- One sheet of the stator core in a small outrunner motor. The finished core is 7 mm tall.
- Outside it turn 14 magnets, 7 mm tall, on an inner diameter of 28.5 mm.
- Inside, it is bonded on a tube of 14.36 mm diameter with a flat 6.83 mm from the axis. The flat sets the core's angle and takes its torque, 0.31 N m at most.
- Twelve coils of 11 turns in 0.56 mm wire are wound in place, over 0.2 mm of insulation on every slot wall.
- Each tooth carries about 27 µWb at its peak, alternating at up to 2,500 Hz.
- The core must hold together while it is coated and wound.
- Four motors per aircraft and 1,500 aircraft a year.

Twenty sheets of 0.35 mm make the 7 mm core. That is 120,000 a year, which pays for a progressive die. Sheets of 0.2 mm would have a third of the eddy loss but need 35 a core; I take the higher loss for fewer strokes.

The outside is 28 mm, for a 0.25 mm air gap. Each tooth is 2.2 mm wide: 27 µWb / (2.2 x 7 mm) = 1.75 T, near the steel's limit, and wider teeth would take room from the copper. The yoke carries half that flux in 1.4 mm, at 1.4 T. Shoes 0.9 mm thick spread the flux at the gap. The 2 mm slot mouths leave 1.6 mm between coated edges, enough to pass the wire.

The bore is 14.4 mm with a flat at 6.85 mm, which leaves room for glue. Four half-sheared pegs, 0.8 mm across and 0.15 mm high, sit at tooth roots and lock each sheet into the next.

CAD program (FreeCAD, mm):

```python
"""Lamination."""

import FreeCAD as App
import Part
from FreeCAD import Vector

STATOR_OD = 28
STATOR_BORE = 14.4
STATOR_FLAT = STATOR_BORE / 2 - 0.35  # from the axis; it clocks the stator and takes its torque
SHEET_T = 0.35
TEETH, TOOTH_W, YOKE_D, SHOE_T, SLOT_MOUTH = 12, 2.2, 17.2, 0.9, 2
LOCKS, LOCK_R, LOCK_D, LOCK_H = 4, 8.5, 0.8, 0.15  # half-sheared pegs that lock the sheets into a stack


def polar(shape, count, start_angle=0):
    """Copies of the shape, evenly spaced about the Z axis."""
    return [
        shape.rotated(Vector(0, 0, 0), Vector(0, 0, 1), start_angle + i * 360 / count)
        for i in range(count)
    ]


def stator_star():
    """Yoke, teeth and shoes, without the bore."""
    shoes = Part.makeCylinder(STATOR_OD / 2, SHEET_T)
    shoes = shoes.cut(Part.makeCylinder(STATOR_OD / 2 - SHOE_T, SHEET_T))
    # the seam of the ring lies in a slot mouth
    shoes = shoes.rotated(Vector(0, 0, 0), Vector(0, 0, 1), 180 / TEETH)
    mouth = Part.makeBox(
        4 * SHOE_T, SLOT_MOUTH, SHEET_T,
        Vector(STATOR_OD / 2 - 2 * SHOE_T, -SLOT_MOUTH / 2, 0),
    )
    shoes = shoes.cut(polar(mouth, TEETH, start_angle=180 / TEETH))

    # each tooth starts inside the yoke and ends halfway into its shoe
    tooth_start = (STATOR_BORE + YOKE_D) / 4
    tooth = Part.makeBox(
        STATOR_OD / 2 - SHOE_T / 2 - tooth_start, TOOTH_W, SHEET_T,
        Vector(tooth_start, -TOOTH_W / 2, 0),
    )
    yoke = Part.makeCylinder(YOKE_D / 2, SHEET_T)
    return yoke.multiFuse(polar(tooth, TEETH) + shoes.Solids).removeSplitter()


bore = Part.makeCylinder(STATOR_BORE / 2, SHEET_T)
bore = bore.cut(
    Part.makeBox(STATOR_BORE, STATOR_BORE, SHEET_T, Vector(STATOR_FLAT, -STATOR_BORE / 2, 0))
)
sheet = stator_star().cut(bore)

peg = Part.makeCylinder(LOCK_D / 2, SHEET_T + LOCK_H, Vector(LOCK_R, 0, 0))
pocket = Part.makeCylinder(LOCK_D / 2, LOCK_H, Vector(LOCK_R, 0, 0))
sheet = sheet.multiFuse(polar(peg, LOCKS)).removeSplitter()
sheet = sheet.cut(polar(pocket, LOCKS)).removeSplitter()

result = sheet
Part.show(result)
```
